Each robot has two cooling fans, one on either side, and each hangs from a frame pillar. Design the mount, 120 a year.

Work from the pillar's centreline, x forward, height 0 at the fan's axis. The pillar is a 40 mm square aluminium profile with an 8 mm slot for M6 nuts down the middle of its outer face. The fan is 80 mm square and 25 mm thick, with holes for M4 on a 71.5 mm square. Its axis lies 65 mm behind the pillar's centreline. On the mount's inner side an air duct with an 84 mm square mouth is held by the same four M4 screws. The air passes through the mount, and fingers inside the duct must not meet the blades.

Fan and duct weigh well under 1 kg. Indoors, with steady light vibration. Both sides should use the same piece.

The pillar's face, the fan and the duct's mouth are all parallel, so a flat plate between them is enough. It is laser-cut from 4 mm S235 and zinc-plated. With no folds, the same piece turned over serves the other side.

The plate is 129 by 88 mm. It covers the pillar's full width and reaches 4 mm past the fan. Two M6 holes, 44 mm apart in height, sit over the slot, so the plate cannot turn about one screw and can be set up or down.

The guard is cut into the plate itself: seven slots, 7 mm wide at 11 mm pitch, whose middle lines end on a circle of 76 mm. They open about 2,880 mm², of which some 540 face the fan's hub and some 50 its frame. The fan's own ring, 76 mm outside and 32 mm at the hub, has about 3,730 mm², so a little over 60% stays free. The four 4.5 mm fan holes let long screws clamp fan, plate and duct together.

The part in CadQuery (millimetres):

```python
"""Fan plate, drawn lying: x is forward from the pillar's centreline, y is the height from the fan's axis. PILLAR_X and FAN_X count from the robot's middle."""

import math
import cadquery as cq

PILLAR = 40
PILLAR_X = -70
SIDE_PLATE_T = 4
FAN = 80
FAN_PITCH = 71.5
FAN_X = -135
SIDE_SCREW_Z = 22
GRILLE_R, GRILLE_SLOT, GRILLE_PITCH = 38, 7, 11
CLEAR = {3: 3.4, 4: 4.5, 5: 5.5, 6: 6.6, 8: 9}

x = FAN_X - PILLAR_X
high = FAN + 8

first, last = x - high / 2, PILLAR / 2
part = (
    cq.Workplane("XY")
    .center((first + last) / 2, 0)
    .rect(last - first, high)
    .extrude(SIDE_PLATE_T)
    .edges("|Z")
    .fillet(6)
)

part = (
    part.faces(">Z")
    .workplane(origin=(0, 0, 0))
    .pushPoints([(0, SIDE_SCREW_Z), (0, -SIDE_SCREW_Z)])
    .hole(CLEAR[6])
)

part = (
    part.faces(">Z")
    .workplane(origin=(x, 0, 0))
    .rarray(FAN_PITCH, FAN_PITCH, 2, 2)
    .hole(CLEAR[4])
)

grille = cq.Workplane("XY")
for k in range(-3, 4):
    y = k * GRILLE_PITCH
    length = round(2 * math.sqrt(GRILLE_R ** 2 - y ** 2))
    grille = grille.pushPoints([(x, y)]).slot2D(length, GRILLE_SLOT)

result = part.cut(grille.extrude(SIDE_PLATE_T))
```
